- A large, bright gear on show under a toy car's clear shell; it turns as the car drives and passes motion on.
- Spins on a fixed plastic peg 7 mm across. Its inner face, z = 0, runs on a pad at z = -0.1 mm, and the peg's barb hooks over it at z = 4.2 mm. It is pushed on by hand over that barb.
- Neighbours in its plane, module 1, 20°: 14-tooth gears at 21.25 mm and 28-tooth gears at 28.25 mm. It should turn as fast as the latter.
- In one place a crown gear on a crossing axis dips 1.6 mm into its teeth.
- Load: friction only. Damp rooms up to 80% humidity, drops, no grease.
- 400,000 a year in green; with the red and yellow ones, 1.4 million.

Equal speed with a 28-tooth neighbour fixes 28 teeth, 30 mm over the tips. Nylon takes strong colour, runs dry and stands knocks. It swells in damp air: at 80% humidity by about 1.3%, which adds 0.2 mm to the tip radius. Two such gears grow 0.36 mm toward each other, more than the 0.25 mm added to their centre distance. The clearance at the roots and the thinned teeth each give another 0.25 mm, so there is room for 0.5 mm and the pair still turns freely.

The bore is 7.25 mm on the 7 mm peg, and stays free if the plastic moves. A 0.3 mm chamfer on the inner side helps it over the barb. The gear is 4 mm thick, which leaves 0.3 mm of end play between the pad and the barb.

A solid disc would waste resin and cool slowly. The outer face is sunk 0.8 mm and the inner one 1.6 mm, which leaves a 1.6 mm web between a hub and a rim of about the same thickness. Six 3 mm holes in the web let the eye see it turn. There are no undercuts, so one simple mould runs all three colours.

The part in CadQuery (millimetres):

```python
"""Green gear."""

import math
import cadquery as cq

LEAD_IN = 0.3


def polar(r, degrees):
    return r * math.cos(math.radians(degrees)), r * math.sin(math.radians(degrees))


COARSE = 1
LARGE_TEETH = 28
LARGE_W = 4
LARGE_RIM_R = 11.2
LARGE_PEG_D = 7
PEG_PLAY = 0.25


def turned(corners):
    """Revolves an outline of (radius, z) about z."""
    return cq.Workplane("XZ").polyline(corners).close().revolve(360, (0, 0, 0), (0, 1, 0))


def gear_outline(module, teeth):
    """Involute teeth of 20 degrees with round roots, the first one on +x, thinned for backlash."""
    pitch, angle = module * teeth / 2, math.radians(20)
    base, tip, root = pitch * math.cos(angle), pitch + module, pitch - module * 1.25

    def involute(a):
        return math.tan(a) - a

    def half(r):
        return math.degrees((math.pi / 2 - 0.09) / teeth + involute(angle) - involute(math.acos(min(base / r, 1))))

    def at(r, side, k):
        return polar(r, 360 * k / teeth + side * half(r))

    foot = max(base, root + 0.35 * module)
    middle = (foot + tip) / 2
    sketch = cq.Workplane("XY").moveTo(*at(foot, -1, 0))
    for k in range(teeth):
        sketch = (
            sketch.threePointArc(at(middle, -1, k), at(tip, -1, k))
            .lineTo(*at(tip, 1, k))
            .threePointArc(at(middle, 1, k), at(foot, 1, k))
            .threePointArc(at(root, 0, k + 0.5), at(foot, -1, k + 1))
        )
    return sketch.close()


gear = gear_outline(COARSE, LARGE_TEETH).extrude(LARGE_W)
gear = gear.cut(turned([(5.4, LARGE_W), (LARGE_RIM_R, LARGE_W), (LARGE_RIM_R - 0.2, LARGE_W - 0.8), (5.6, LARGE_W - 0.8)]))
gear = gear.cut(turned([(5.1, 0), (11.1, 0), (10.9, 1.6), (5.3, 1.6)]))
gear = gear.cut(cq.Workplane("XY").polarArray(8.3, 20, 360, 6).circle(3 / 2).extrude(LARGE_W))
gear = (
    gear.faces("<Z")
    .workplane(origin=(0, 0, 0))
    .cskHole(LARGE_PEG_D + PEG_PLAY, LARGE_PEG_D + PEG_PLAY + 2 * LEAD_IN, 90)
)

result = gear
```
